The shaft of a toy steam engine, turning at 1,500 rpm, carries these, at distances along it from one datum plane, rearward positive:
- Flywheel, about 25 g, bore 2.5 mm, middle at −0.75; hub front at −6.5; M2.5 set screw at −4.45.
- Worm, bore 2.5 mm, from 14.5 to 34.0; M2.5 set screw at 16.75.
- Plain brass bearing, bore 2.5 mm, from 34.1 to 50.2. It is the only support.
- Crank, 2.5 mm thick with a Ø2.0 hole, from 50.3 to 52.8, never to be removed.

The piston pushes with up to 7.7 N at 57.0, on a 5 mm throw. Steam, oil and water reach the shaft. 200 a year.

One bearing carries everything, so the shaft has to be hard, straight and stiff. It is turned from 420 stainless, hardened and ground to Ø2.45, which leaves 0.05 mm of play in the bearing.

The flywheel hangs 34.9 mm in front of the bearing. Its 0.25 N bends the shaft by 0.25 × 34.9³ / (3 × 200,000 × 1.77) = 0.01 mm, so the shaft itself hardly sags.

At the rear the shaft steps down to Ø2.02 for 2.5 mm. The crank is pressed on there, 0.02 mm tight, up to the shoulder at 50.3. This neck is the weakest place: 7.7 N at 6.7 mm gives 52 N·mm, or 64 MPa.

Two flats, 4 mm long and 0.275 mm deep, lie under the set screws. They stop the hubs from slipping, and keep burrs below the ground surface so that the hubs slide off. The front end stands 1 mm out of the flywheel's hub.

The part in OpenSCAD (millimetres):

```openscad
// Engine shaft.

$fn = 96;

REAR_FOLD = [17, 46.5];
BREAK = 0.3;
SHAFT_D = 2.45;
FLAT_R = 0.95;  // flats for the set screws
FLAT_L = 4;
PRESS = 0.02;  // the crank's seat is 0.02 over its hole
END_PLAY = 0.1;  // the crank clears the bearing by 0.1
AXLE_Y = 26.5;
HUB_L = 4.5;
WORM_L = 9;
WORM_NECK_L = 3;
WORM_START = HUB_L + WORM_NECK_L;
BLOCK_T = 4.5;
DECK_LAP = 1;
BLOCK_FRONT = REAR_FOLD[1] - DECK_LAP;
PORT_FACE = BLOCK_FRONT + BLOCK_T;
PIN_D = 2;
CRANK_T = 2.5;
THRUST_L = 0.2;
CRANK_Y = PORT_FACE + THRUST_L + END_PLAY;
FLYWHEEL_Y = -3;
FLYWHEEL_HUB = [9, 3.5];
SHAFT_Y = [FLYWHEEL_Y - FLYWHEEL_HUB[1] - 1, CRANK_Y + CRANK_T];
WORM_Y = AXLE_Y - WORM_L / 2 - WORM_START;

FLYWHEEL_SCREW_Z = -FLYWHEEL_HUB[1] / 2 + BREAK;
ENGINE_FLATS = [FLYWHEEL_Y + FLYWHEEL_SCREW_Z, WORM_Y + HUB_L / 2];

// What is milled off a shaft for its set screws.
module flats(places) {
    for (z = places)
        translate([FLAT_R, -SHAFT_D / 2, z - FLAT_L / 2])
            cube([SHAFT_D, SHAFT_D, FLAT_L]);
}

module shaft() {
    r = SHAFT_D / 2;
    seat_r = (PIN_D + PRESS) / 2;

    difference() {
        rotate_extrude()
            polygon([
                [0, SHAFT_Y[0]],
                [r - BREAK, SHAFT_Y[0]],
                [r, SHAFT_Y[0] + BREAK],
                [r, CRANK_Y],
                [seat_r, CRANK_Y],
                [seat_r, SHAFT_Y[1] - BREAK],
                [seat_r - BREAK, SHAFT_Y[1]],
                [0, SHAFT_Y[1]]
            ]);
        flats(ENGINE_FLATS);
    }
}

shaft();
```
